- Job: the span of a centre beam that catches a flat workpiece if it sags between its outer supports on a transfer cart.
- Ends: two solid posts, 50 mm square, with 840 mm between their faces. The part joins them.
- Top: a steel strip 55 mm wide and 12 mm thick lies along it. The workpiece touches only this strip.
- Height free under the strip: 73 mm, down to a flat base plate that it should not touch.
- Load: at worst the whole payload, 9.8 kN, at mid-span.
- Stiffness: sag under that load below 2 mm.
- Volume 30 a year; indoors.

Strip and tube are welded together, so they bend as one section. A square tube of 50 x 50 x 3 mm with the 55 x 12 mm strip on top has a second moment of about 488,000 mm⁴.

At mid-span the load gives 9,810 x 840/4 = 2.06 kN m. At the tube's lower face, 42 mm from the neutral axis, that is about 180 MPa, with the ends counted as free to turn. S355 carries it. The sag is 9,810 x 840³/(48 x 210,000 x 488,000) = 1.2 mm.

The 50 mm width matches the posts, so the ends weld flush at both sides and on top, where the bead is ground flat for the strip. Underneath, the posts run on down to the base plate, and a fillet goes in the corner. The 50 mm height leaves 23 mm above the base plate. The tube is sawn square to 840 mm and needs no other work. The posts close both ends.

The model, in build123d:

```python
"""Beam tube."""

from build123d import *

BEAM_TUBE = 50
BEAM_WALL = 3
BEAM_POST = 50
BEAM_POST_X = 445


def box_section(plane, width, height, wall):
    with BuildSketch(plane) as section:
        RectangleRounded(width, height, 2 * wall)
        RectangleRounded(width - 2 * wall, height - 2 * wall, wall, mode=Mode.SUBTRACT)
    return section.sketch


BEAM_TUBE_L = 2 * BEAM_POST_X - BEAM_POST
length = BEAM_TUBE_L
width = BEAM_TUBE
height = BEAM_TUBE
wall = BEAM_WALL

with BuildPart() as tube:
    extrude(box_section(Plane.YZ, width, height, wall), length / 2, both=True)

result = tube.part
```
